A camera in a plate reader's tower gives off up to 60 W through side vents, 324 to 406 mm above the bench; this is the right half of the grille over the tower's side and back, 200 a year. From the bench, centre plane and lens axis (y rearward), it lies inside a shell, a 150 x 201 mm oval centred at y 2.5, with 3 mm pegs at y −39, z 295 and y −5, z 434; the shell's open edge, a separate brow from y 1 to 79, runs up from the cover at y −40, z 220 through y −34, z 294, y −1, z 431 and y 79, z 481 to the centre plane at z 482. It meets its mirrored half at the centre plane, clears the 100 x 120 mm camera, and rests on a sloping cover over a 3.4 mm hole at x 22, y 84, z 407, where it takes part of a 100 N knock.

Air has to reach the camera's side vents, so sixteen slots start below these and end above. Each is 5 mm wide at the tower's side, and the top ones close to about 4 mm toward the back; bars of 6 to 7 mm remain between them. The slots slant by 23 degrees.

I mould the part in black flame-retardant ABS with a 3 mm skin. Black needs no paint, which would gather in the slots. The slots narrow inward by 0.7 degrees a side, so the steel that forms them pulls out sideways. Ends cut straight along the pull would have no draft and drag on that steel, so they open outward by at least 1 degree.

The skin runs 10 mm behind the open edge, a land for the glue that hides the joint. Slots stop 4 mm short of that edge. Holes of 3.4 mm, widening outward to 3.5 mm, take the shell's pegs and set the position while the glue cures.

A screw boss hangs under a 2 mm shelf at the rear. A gusset stands on the shelf, because a knock on the tower bends it. The top is cut flat for the mould's gate, out of sight behind the shell.

CAD program (CadQuery, mm):

```python
"""Right louvre. Here y starts 46 mm in front of the lens axis, and z at the bench."""

import math
import cadquery as cq

UP = (0, 0, 1)
RIGHT = (1, 0, 0)

WALL = 3
SEAM = 0.3
DECK, DECK_CROWN = 141, 0.00037  # the cover's top falls by crown times x squared
SWEEP = [(-71, DECK), (12, 227), (116, 410)]
BACK = [(181, 371), (122, 162), (32, 0)]
TOWER_Y, TOWER_A, TOWER_B = 48.5, 78, 103.5
WINDOW = [(-2, 120), (6, 216), (12, 294), (18, 358), (27, 399), (45, 431), (69, 456), (96, 473), (125, 481), (165, 483)]
LOUVRES, LOUVRE_PITCH, LOUVRE_SLOT, LOUVRE_SLANT, LOUVRE_LOW = 16, 11.9, 5, 23, 263
LOUVRE_SKIN, LOUVRE_TOP = WALL + 0.05, 494.1  # the top is flat for the gate
LOUVRE_PEGS = [(64, 7, 295), (71, 41, 434)]
LOUVRE_SCREW = (22, 130, 404)


def boss(d, length, start, out):
    """A moulded or cast cylinder: d at its start, widening by one degree."""
    grown = d / 2 + length * math.tan(math.radians(1))
    return cq.Workplane(obj=cq.Solid.makeCone(d / 2, grown, length, cq.Vector(*start), cq.Vector(*out)))


def crowned(profile, crown, reach):
    """A side profile drawn across the product, falling away to both sides."""
    sections = [profile.moved(cq.Location((x, 0, -crown * x * x))) for x in (-reach, 0, reach)]
    return cq.Workplane(obj=cq.Solid.makeLoft(sections))


def shoulder(grow):
    back = [(y + 65, z - 39) for y, z in BACK]
    profile = (
        cq.Workplane("YZ")
        .moveTo(*back[2])
        .lineTo(-310, 0)
        .lineTo(-310, DECK)
        .lineTo(*SWEEP[0])
        .threePointArc(SWEEP[1], SWEEP[2])
        .lineTo(*back[0])
        .threePointArc(back[1], back[2])
        .close()
        .offset2D(grow, "intersection")
    )
    return crowned(profile.val(), DECK_CROWN, 180)


def oval(inset):
    plane = cq.Plane((0, TOWER_Y, DECK - inset), (0, 1, 0), UP)
    return cq.Workplane(plane).ellipse(TOWER_B - inset, TOWER_A - inset).extrude(400)


def window(grow):
    line = cq.Edge.makeSpline([cq.Vector(y, z, 0) for y, z in WINDOW])
    points = []
    for k in range(21):
        point, along = line.positionAt(k / 20), line.tangentAt(k / 20)
        points.append((point.x - along.y * grow, point.y + along.x * grow))
    return cq.Workplane("YZ").spline(points).lineTo(WINDOW[-1][0], WINDOW[0][1]).close().val()


def across(outline, draft):
    """A side outline drawn through the right half of the tower, slanted for draft."""
    way = cq.Vector(1, -draft, draft)
    start = outline.moved(cq.Location(cq.Vector(65, 0, 0) - way * 70))
    return cq.Workplane(obj=cq.Solid.extrudeLinear(start, [], way * 90))


def ribs(x, y, z):
    """A screw boss, with the shelf and gusset that tie it to the louvre's skin."""
    rib = boss(6.5, 9, (x, y, z + WALL), UP)
    grown = 2 * 50 * math.tan(math.radians(0.6))
    for height, wide, high in ((z + WALL + 9, 22, 2), (z + WALL + 15, 2, 12)):
        rib = rib.union(
            cq.Workplane("YZ", origin=(x - 6, y, height))
            .rect(wide, high)
            .workplane(offset=50)
            .rect(wide + grown, high + grown)
            .loft()
        )
    return rib.cut(cq.Workplane("XY", origin=(x, y, z + WALL)).circle(2.3 / 2).extrude(8))


def make_slots():
    narrowed = 2 * 45 * math.tan(math.radians(0.7))
    slot = (
        cq.Workplane("YZ", origin=(TOWER_A, TOWER_Y, LOUVRE_LOW))
        .transformed(rotate=(0, 0, LOUVRE_SLANT))
        .rect(200, LOUVRE_SLOT)
        .workplane(offset=-45)
        .rect(200 - narrowed, LOUVRE_SLOT - narrowed)
        .loft()
        .val()
    )
    slots = cq.Compound.makeCompound(
        [slot.moved(cq.Location((0, 0, k * LOUVRE_PITCH))) for k in range(LOUVRES)]
    )
    sweep = cq.Edge.makeThreePointArc(*[cq.Vector(y, z, 0) for y, z in SWEEP])
    center = sweep.arcCenter()
    # The slots' ends open outward, for draft
    field = across(window(-4), 0.02).intersect(
        boss(2 * (sweep.radius() - 5), 100, (0, center.x, center.y), RIGHT)
    )
    return cq.Workplane(obj=slots).intersect(field)


def make_right_louvre():
    louvre = (
        oval(LOUVRE_SKIN)
        .cut(oval(LOUVRE_SKIN + WALL).cut(ribs(*LOUVRE_SCREW)))
        .intersect(cq.Workplane("XY").box(100, 400, LOUVRE_TOP, centered=(False, True, False)))
        .intersect(across(window(10), -0.02))
        .cut(shoulder(SEAM))
        .cut(make_slots())
    )
    for x, y, z in LOUVRE_PEGS:
        louvre = louvre.cut(boss(3.2, 15, (x - 5, y, z), RIGHT))
    return louvre


result = make_right_louvre()
```
